A robot's forearm needs a long shaft that carries up to 2.9 Nm at 4,400 rpm from a toothed pulley at the rear to a mitre gear at the front, both with 15 mm bores and keyways for 3 × 3 × 8 keys, centred 551 apart. Measured rearward from the front key's middle, the gear's hub covers −7 to 7, a bearing (15 × 24 × 5) starts at 7, a lip seal runs at 13 to 16, a second such bearing starts at 532 and must let the shaft slide as the forearm warms, and the pulley ends at 561. An 8 mm shaft with a 9.65 mm bush at its middle turns inside, a tube of 19 mm bore turns outside, and the yearly need is 2,500.

Everything that sits on this shaft has a 15 mm bore, so it is one diameter from end to end, but for a rear end ground 0.01 to 0.02 smaller. I saw it from ground h6 hollow shafting, hardened because a seal and a sliding bearing run on it. Only the chamfers at its ends need turning, and the rear 35 mm a second grinding.

The rear bearing would not surely slide on h6, which runs from 14.989 to 15.000: the bearing's bore runs from 14.992 to 15.000, so the two could be 0.008 tight. The rear 35 mm are therefore ground to 14.98–14.99, which leaves 0.002 to 0.020 of play. The pulley shares this length, and sits about 0.01 looser than it would on h6. The seal and both bearings go on over the rear end, where a sharp edge would cut the lip. That end has a polished chamfer, 1 mm deep at 20° to the axis, and the front end one of 0.5 × 45°; the rear keyseat's edges are deburred, as the lip passes them too.

The bore is 10 mm, which clears the inner bush by 0.35 on diameter; outside, 2 mm a side remain to the tube. The length is 567, from just inside the gear's hub to flush with the pulley.

Two keyseats are milled 1.5 deep, which leaves 1 mm of wall under them. Torsion is low: 16 × 2,860 × 15 / (π × (15⁴ − 10⁴)) = 5 MPa in the plain tube. Each key presses with 380 N on 1.5 × 5 mm, about 51 MPa. Between bearings 525 apart the tube whirls near 7,900 rpm, well above its working speed.

The part in build123d (millimetres):

```python
"""A5 shaft. z = 0 is its front end, 6 ahead of the front key's middle; z runs rearward."""

from collections import namedtuple
from build123d import *

LEAD_IN = 0.5
DISC_W = 6  # width of the disc cutter
PITCH = {3: 0.5, 4: 0.7, 5: 0.8, 6: 1, 8: 1.25, 10: 1.5, 12: 1.75, 16: 2, 20: 2.5}
FINE_PITCH = {10: 1, 16: 1.5, 25: 1.5}
KEY_W = 3
KEY_L = 8
KEY_UP = 1.5
PIN_D = 3  # coiled spring pins ISO 8750
X = Vector(1, 0, 0)
Z = Vector(0, 0, 1)
ON_FACE = (Align.CENTER, Align.CENTER, Align.MIN)
MIDDLE = ((0, 0),)
Shaft = namedtuple("Shaft", "d bore length keys pins")
A5_SHAFT = Shaft(15, 10, 567, (6, 557), ())
SLIDE_D, SLIDE_L = 14.985, 35  # the rear end, ground to 14.98-14.99 so that its bearing slides
SEAL_LEAD, SEAL_LEAD_L = 1, 2.75  # depth and length of the rear chamfer, 20 degrees to the axis; polished for the seal's lip


def face(origin, way):
    """A face that looks along way. On upright faces the second coordinate points up."""
    return Plane(origin, x_dir=X if abs(way.Z) > 0.5 else Z.cross(way), z_dir=way)


Cut = namedtuple("Cut", "kind name plane size depth at over hollow fine", defaults=(MIDDLE, 0, 0, False))


def drilled(name, plane, d, depth, at=MIDDLE, over=0):
    return Cut("drill", name, plane, d, depth, at, over)


def pin_hole(r, z):
    return drilled("cross pin", face((r, 0, z), X), PIN_D, 2 * r)


def rod(plane, d, z0, z1, at=MIDDLE, mode=Mode.ADD):
    with Locations(*[plane.location * Pos(u, v, z0) for u, v in at]):
        Cylinder(d / 2, z1 - z0, align=ON_FACE, mode=mode)


def hole(plane, d, z0, z1, at=MIDDLE):
    rod(plane, d, z0, z1, at, Mode.SUBTRACT)


def rounded(w, h, r=0, at=MIDDLE):
    with BuildSketch(mode=Mode.PRIVATE) as outline:
        with Locations(*at):
            RectangleRounded(w, h, r) if r else Rectangle(w, h)
    return outline.sketch


def oblong(w, h, at=MIDDLE, angle=90):
    """A key, keyseat or slot that lies along the second coordinate, or at another angle to the first."""
    with BuildSketch(mode=Mode.PRIVATE) as outline:
        with Locations(*at):
            SlotOverall(h, w, angle)
    return outline.sketch


def polygon(points, r=0):
    with BuildSketch(mode=Mode.PRIVATE) as outline:
        with BuildLine():
            Polyline(*points, close=True)
        make_face()
        if r:
            fillet(outline.vertices(), r)
    return outline.sketch


def prism(plane, outline, z0, z1, mode=Mode.ADD):
    extrude(plane.offset(z0) * outline, z1 - z0, dir=plane.z_dir, mode=mode)


def machine(cuts):
    for c in cuts:
        if c.kind == "notch":
            start, end = (c.plane.from_local_coords(at) for at in c.at)
            prism(Plane(start, x_dir=c.plane.z_dir, z_dir=end - start), polygon([(-c.depth, 0), (c.depth, -c.size), (c.depth, c.size)]), 0, (end - start).length, Mode.SUBTRACT)
        elif c.kind == "shoulder":
            prism(c.plane, pierced(c.size + 2, (c.hollow, MIDDLE)), -c.depth - DISC_W, -c.depth, Mode.SUBTRACT)
        elif c.kind == "keyseat":
            prism(c.plane, oblong(*c.size, c.at), -c.depth, c.over, Mode.SUBTRACT)
        elif c.kind == "slot":
            prism(c.plane, oblong(*c.size, c.at, 0), -c.depth, c.over, Mode.SUBTRACT)
        elif isinstance(c.size, Sketch):
            prism(c.plane, c.size, -c.depth, c.over, Mode.SUBTRACT)
        elif isinstance(c.size, tuple):
            prism(c.plane, rounded(*c.size, at=c.at), -c.depth, c.over, Mode.SUBTRACT)
        else:
            hole(c.plane, c.size, -c.depth, c.over, c.at)
        if c.kind == "way":
            with Locations(*[c.plane.location * Pos(u, v, -c.depth) * Rot(180, 0, 0) for u, v in c.at]):
                Cone(c.size / 2, 0, 0.3 * c.size, align=ON_FACE, mode=Mode.SUBTRACT)  # the drill's point
        if c.kind == "tap":
            hole(c.plane, tap_drill(c.size, c.fine), -c.depth - 2 * PITCH[c.size], -c.depth, c.at)
        sunk = {"seat": LEAD_IN, "tap": (c.hollow - c.size) / 2}[c.kind] if c.kind in ("seat", "tap") else 0
        if sunk > 0:
            with Locations(*[c.plane.location * Pos(u, v, -sunk) for u, v in c.at]):
                Cone(c.size / 2, c.size / 2 + sunk, sunk, align=ON_FACE, mode=Mode.SUBTRACT)


def pitch_of(m, fine=False):
    return (FINE_PITCH if fine else PITCH)[m]


def tap_drill(m, fine=False):
    return round(m - pitch_of(m, fine) + 0.01, 1)


def shaft_cuts(shaft):
    side = face((shaft.d / 2, 0, 0), X)
    return [Cut("keyseat", "keyseat", side, (KEY_W, KEY_L), KEY_W - KEY_UP, [(0, z)]) for z in shaft.keys] + [pin_hole(shaft.d / 2, z) for z in shaft.pins]


def pierced(outline, *holes):
    """An outline less holes, each given as (diameter or shape, points)."""
    with BuildSketch(mode=Mode.PRIVATE) as flat:
        add(outline) if isinstance(outline, Sketch) else Circle(outline / 2)
        for d, at in holes:
            with Locations(*at):
                if isinstance(d, Sketch):
                    add(d, mode=Mode.SUBTRACT)
                else:
                    RectangleRounded(*d, mode=Mode.SUBTRACT) if isinstance(d, tuple) else Circle(d / 2, mode=Mode.SUBTRACT)
    return flat.sketch


shaft = A5_SHAFT

with BuildPart() as piece:
    r, slide_r, end = shaft.d / 2, SLIDE_D / 2, shaft.length
    revolve(Plane.XZ * polygon([(0, 0), (r - LEAD_IN, 0), (r, LEAD_IN), (r, end - SLIDE_L), (slide_r, end - SLIDE_L),
                                (slide_r, end - SEAL_LEAD_L), (slide_r - SEAL_LEAD, end), (0, end)]), Axis.Z)
    if shaft.bore:
        hole(Plane.XY, shaft.bore, 0, shaft.length)
    machine(shaft_cuts(shaft))

result = piece.part
```
